- Bolts a servo motor to a machine and guards the coupling between them.
- Datum: the motor's flange face, on the shaft axis; distances forward, seen from the front.
- Motor: pilot 50 h7, 3 mm high; M5 screws on a 70 mm circle, at 45°, reaching 7.8 mm forward.
- Machine pad: 27 mm below the axis, starting 18 mm forward. M6 threads 28 mm either side, at 38 and 52 mm. Behind the pad, the bed is 32 mm below the axis.
- Coupling: 40 mm diameter. One clamp screw is reached from the left, at 9 mm and 9 mm above the axis, through an opening closed by an M8 x 1 taper plug. The other is reached from above, at 45.5 mm and 10.5 mm left.
- Loads: 3.8 N m, and 245 N on the shaft at 15 mm, in any direction.
- Room: 70 mm forward, 90 mm wide.
- Oil mist, 90 °C. 10,000 a year.

Thick flanks beside a large bore would trap pores in pressure die casting, and bar stock would mostly become chips. I cast it in A356 in a gravity die round a steel core. The foot is milled first, then bore and pilot recess are cut in one set-up.

The body is an 82 mm cylinder with two flats, 61 mm long. Its 46 mm bore leaves 3 mm round the coupling. The recess is 3.5 mm deep, so the 3 mm pilot never bottoms.

The nose is 54 mm high, which puts its foot 27 mm under the axis. At that height the M5 threads would break out, so the first 15 mm are 58 mm high. That collar ends behind the pad.

M6 heads sit in 10.5 mm counterbores 15 mm deep, open at the flanks near the top. Tipping and torque load a rear screw with about 250 N. Below them, the 6.6 mm holes leave 1.7 mm to the bore and just cut the foot's outer edges.

An 8 mm hole above and a threaded one at the side reach the clamp screws. The upper hole stays open, so its size must keep fingers out: through 14 mm, a fingertip would touch the turning coupling 7 mm down. ISO 13857 asks for 5 mm behind a round hole of up to 8 mm, and here the coupling lies 8 mm down. A key has room: the side thread's core leaves it only 7 mm.

CAD program (FreeCAD, mm):

```python
"""Bracket. The origin is the brief's datum; z points forward, y up, and -x is left."""

import math
import FreeCAD as App
import Part
from FreeCAD import Vector

PILOT_D = 50
MOUNT_PCD = 70
LEAD_IN = 0.5
PITCH = {2.5: 0.45, 3: 0.5, 5: 0.8}
CLEAR = {2.5: 2.9, 3: 3.4, 6: 6.6}
BRACKET_D, BRACKET_L, BRACKET_BORE = 82, 61, 46
COLLAR_L, COLLAR_H, NOSE_H, BRACKET_EDGE_R = 15, 58, 54, 1.5
RECESS_D, RECESS_H = PILOT_D + 0.01, 3.5  # takes the pilot, 50 H7
MOUNT_THREAD, MOUNT_DRILL = 9.5, 12  # depths
FOOT_X, FOOT_AT, FOOT_BORE = 28, (38, 52), 10.5
FOOT_BORE_DEPTH = 15
ACCESS_D, ACCESS_X, ACCESS_AT = 8, -10.5, 45.5  # passes a key, but no finger, to the coupling's clamp screw on the driven side
SIDE_D, SIDE_UP, SIDE_AT = 8.5, 9, 9  # reaches the clamp screw on the motor's side
SIDE_PLUG_X = -38.4
SIDE_PLUG_D = 8
SIDE_PLUG_L = 8
SIDE_PITCH = 1
SIDE_FLOOR_X, SIDE_THREAD = SIDE_PLUG_X + SIDE_PLUG_L / 2, 8  # the thread begins where the plug is 8 across
RIGHT, LEFT, DOWN = Vector(1, 0, 0), Vector(-1, 0, 0), Vector(0, -1, 0)


def polar(radius, angle):
    return radius * math.cos(math.radians(angle)), radius * math.sin(math.radians(angle))


def corners(x, y):
    return [(x, y), (-x, y), (-x, -y), (x, -y)]


def slope(degrees):
    return math.tan(math.radians(degrees))


MOUNT_HOLES = corners(*polar(MOUNT_PCD / 2, 45))
FOOT_HOLES = [(x, at) for x in (-FOOT_X, FOOT_X) for at in FOOT_AT]


def bracket_block(height, length, z, round_below=True):
    """A round bar with flats above and below, from z up."""
    bar = Part.makeCylinder(BRACKET_D / 2, length, Vector(0, 0, z))
    bar.rotate(Vector(0, 0, 0), Vector(0, 0, 1), 90)  # keeps the seam off the sides
    slab = Part.makeBox(2 * BRACKET_D, height, length, Vector(-BRACKET_D, -height / 2, z))
    block = bar.common(slab)
    edges = []
    for e in block.Edges:
        upright = e.BoundBox.ZLength > length / 2
        if upright and abs(e.CenterOfMass.y) > 1 and (round_below or e.CenterOfMass.y > 0):
            edges.append(e)
    return block.makeFillet(BRACKET_EDGE_R, edges)


def blind_thread(d, thread, drill):
    """A tapped hole with its drill's point, from z = 0 up."""
    core = (d - PITCH[d]) / 2
    return Part.makeCylinder(d / 2, thread).multiFuse([
        Part.makeCylinder(core, drill),
        Part.makeCone(core, 0, core * slope(20), Vector(0, 0, drill)),
    ]).removeSplitter()


def circles(part, diameter, z):
    """The round edges of that diameter about the axis, at that height."""
    return [e for e in part.Edges if isinstance(e.Curve, Part.Circle) and abs(e.Curve.Radius - diameter / 2) < 0.004 and (e.Curve.Center - Vector(0, 0, z)).Length < 0.01]


collar = bracket_block(COLLAR_H, COLLAR_L, 0)
nose = bracket_block(NOSE_H, BRACKET_L - COLLAR_L, COLLAR_L, round_below=False)
bracket = collar.fuse(nose).removeSplitter()
bracket = bracket.cut(Part.makeCylinder(BRACKET_BORE / 2, BRACKET_L))
bracket = bracket.cut(Part.makeCylinder(RECESS_D / 2, RECESS_H))
bracket = bracket.makeChamfer(LEAD_IN, circles(bracket, RECESS_D, 0) + circles(bracket, BRACKET_BORE, BRACKET_L))

for x, y in MOUNT_HOLES:
    bracket = bracket.cut(blind_thread(5, MOUNT_THREAD, MOUNT_DRILL).translated(Vector(x, y, 0)))

top = NOSE_H / 2
for x, at in FOOT_HOLES:
    bracket = bracket.cut(Part.makeCylinder(CLEAR[6] / 2, BRACKET_D, Vector(x, top, at), DOWN))
    bracket = bracket.cut(Part.makeCylinder(FOOT_BORE / 2, FOOT_BORE_DEPTH, Vector(x, top, at), DOWN))
bracket = bracket.cut(Part.makeCylinder(ACCESS_D / 2, NOSE_H / 2, Vector(ACCESS_X, top, ACCESS_AT), DOWN))

side = Vector(SIDE_FLOOR_X, SIDE_UP, SIDE_AT)
bracket = bracket.cut(Part.makeCylinder(SIDE_D / 2, BRACKET_D, side, LEFT))
bracket = bracket.cut(Part.makeCylinder(SIDE_PLUG_D / 2, SIDE_THREAD, side, RIGHT))
bracket = bracket.cut(Part.makeCylinder((SIDE_PLUG_D - SIDE_PITCH) / 2, -SIDE_FLOOR_X, side, RIGHT))

result = bracket
Part.show(result)
```
